- Anchors a gas spring's eye in a block inside a lifting arm's tube.
- The spring pushes with 1100 N and can't be squeezed by hand. The pin must give at least 8 mm of slack for fitting, then take it up, and stay there without a tool.
- Datum: the axis of the block's Ø18.02 bore, 27.4 mm long, in its far ear.
- Beside the bore: a 10 mm gap for the eye, which is 9.6 mm wide with a Ø8.1 hole. Then a near ear, 6.4 mm thick, with a window of 8.7 mm radius about the datum, whose flat roof, 4.94 mm above the datum, can serve as a stop.
- The block is 43.8 mm wide, close inside the tube.
- Reach: only a key through a Ø8 hole in the tube's far side, on the datum.
- The spring's line stays within 2° of one direction as the arm swings: it pushes the eye along the roof, and 8 to 9° up toward it.
- Dry. 20 a year.

Slack that a key can take up asks for an eccentric. The pin has a journal of Ø17.95 and, beside it, a Ø8 crank set 4.5 mm off centre. Half a turn moves the eye by 9 mm. The crank stays inside the journal's outline (4.5 + 4 = 8.5 mm), so the pin slides in through the bore.

Turning it against the spring takes at most 1100 × 0.0045 = 5 N m plus friction, which a 6 mm hexagon socket bears. Some 20° past dead centre the crank meets the window's roof, and the spring itself holds it there.

The eye's middle is 5 mm from the journal, which gives 5.5 N m on a Ø8 section. The roof adds to that. At rest the spring turns the crank with 5 × sin 21° = 1.8 N m, so the roof, which touches it 4.4 mm from the axis, presses back with 410 N, nearly square to the spring. At the crank's tip, 16.2 mm from the journal, that is 6.6 N m. Together they make at most √(5.5² + 6.6²) = 8.6 N m, or 170 MPa, which is still light work for 42CrMo4. The journal is turned, the crank milled round, and the socket broached. The whole pin is 43.4 mm long.

The model, in FreeCAD:

```python
"""Spring pin. A journal with a hexagon socket, and under it the crank that carries the gas spring's eye.

It stands upright here: z runs along the bore's axis toward the far side, from the crank's free end.
"""

import math
import FreeCAD as App
import Part
from FreeCAD import Vector

ARM_W = 50
ARM_WALL = 3
ARM_FIT = 0.1
GAS_Y = -10.5
GAS_PIN = 8
GAS_EYE_T = 9.6
GAS_THROW = 4.5
GAS_JOURNAL = 18
GAS_SOCKET = (6, 8)
GAS_CLEVIS = (34, GAS_EYE_T + 0.4)
POINT = math.tan(math.radians(31))  # a 118 degree drill point, as depth for radius

PLUG_W = ARM_W - 2 * (ARM_WALL + ARM_FIT)
GAS_EARS = (GAS_Y - GAS_CLEVIS[1] / 2, GAS_Y + GAS_CLEVIS[1] / 2)  # their inner faces
GAS_PIN_L = PLUG_W - 0.4
GAS_CRANK_L = GAS_PIN_L / 2 + GAS_EARS[1]


def hexagon(across_flats, height, z=0):
    r = across_flats / 2 / math.cos(math.pi / 6)
    corners = [Vector(r * math.cos(k * math.pi / 3), r * math.sin(k * math.pi / 3), z) for k in range(6)]
    return Part.Face(Part.makePolygon(corners + corners[:1])).extrude(Vector(0, 0, height))


def socket_drill(d, depth, z):
    """The room that the socket's blind hole takes, down from z."""
    r = d / 2
    tip = POINT * r
    bore = Part.makeCylinder(r, depth, Vector(0, 0, z - depth))
    point = Part.makeCone(0, r, tip, Vector(0, 0, z - depth - tip))
    return bore.fuse(point)


journal = Part.makeCylinder((GAS_JOURNAL - 0.05) / 2, GAS_PIN_L - GAS_CRANK_L, Vector(0, 0, GAS_CRANK_L))
rim = [e for e in journal.Edges if abs(e.CenterOfMass.z - GAS_PIN_L) < 0.01]
journal = journal.makeChamfer(0.5, rim)

crank = Part.makeCylinder(GAS_PIN / 2, GAS_CRANK_L, Vector(GAS_THROW, 0, 0))
pin = journal.fuse(crank)
pin = pin.cut(socket_drill(GAS_SOCKET[0], GAS_SOCKET[1] + 2, GAS_PIN_L))
pin = pin.cut(hexagon(GAS_SOCKET[0] + 0.1, -GAS_SOCKET[1], z=GAS_PIN_L))

result = pin.removeSplitter()
Part.show(result)
```
